Inside a drone, a motor board switches up to 48 A. Sensitive units have to sit right above it, and this part carries and protects them. Datum: the board's middle, x forward.

- The board is 104 × 60 mm. Four standoffs with M2 threads rise 16 mm from it at x ±48, y ±26.
- Inertial unit with compass, 18 g: M2 threads at x 0, y ±9.
- Two modems, 6 g each: x 29, y ±6 and ±22.
- Upward radar, 4 g: x −34, y ±12.
- The units' threads are in their undersides, 3 mm deep.
- It must be removable to reach the board's solder joints.
- Damp air passes through. 20,000 a year.

The tray has to shield, yet a compass sits on it, so steel is out. Aluminium conducts well and isn't magnetic. 5052 also stands damp air without a coating.

Aluminium weakens the fast fields of the switching, but lets the slow field of the supply current through to the compass. 48 A in a lone conductor 20 mm below it would give 0.2 µT·m/A × 48 A / 0.02 m = 480 µT, about ten times the earth's field. A thicker tray doesn't cure that. The board's supply and return must run one over the other, and the compass must be corrected for the measured current and checked at full throttle before the drone steers by it.

All the mounting points lie in one plane, so a flat plate does the job, pierced and blanked in a progressive die. It is as long and wide as the board, 104 × 60 mm, with 4 mm corners, and puts metal between every switching part and the units above.

At 1 mm thick it weighs about 17 g (104 × 60 × 1 mm × 2.7 g/cm³), for 34 g of units. The units are screwed on from below first; an M2 × 3 screw then has 2 mm left for the thread. The loaded tray goes onto its standoffs with four screws from above and lifts off the same way. All twelve holes are 2.4 mm, so one punch size serves them all.

The part in build123d (millimetres):

```python
"""Sensor tray. Shields the motor board and carries the inertial unit, the radios and the upward radar.

x and y are from the board's middle; z = 0 is the tray's underside, 16 mm above the board's top."""

from build123d import *

SIDES = (1, -1)  # left, right
ESC_BOARD = (104, 60, 1.6)
ESC_SCREWS = [(a * 48, b * 26) for a in SIDES for b in SIDES]
TRAY_THICK = 1
TRAY_UNITS = {"inertial": (26, 26, 12, 18, [(0, 0)]), "modem": (22, 24, 3.5, 16, [(29, s * 14) for s in SIDES]), "radar": (12, 30, 4, 24, [(-34, 0)])}
MODULE_FEET = [(x, y + s * span / 2) for *_, span, places in TRAY_UNITS.values() for x, y in places for s in SIDES]
M2_CLEAR = 2.4
size = ESC_BOARD
corner = 4
holes = [(M2_CLEAR, ESC_SCREWS + MODULE_FEET)]
thick = TRAY_THICK

with BuildPart() as flat:
    with BuildSketch():
        RectangleRounded(*size[:2], corner)
        for d, places in holes:
            with Locations(*places):
                Circle(d / 2, mode=Mode.SUBTRACT)
    extrude(amount=thick)

result = flat.part
```
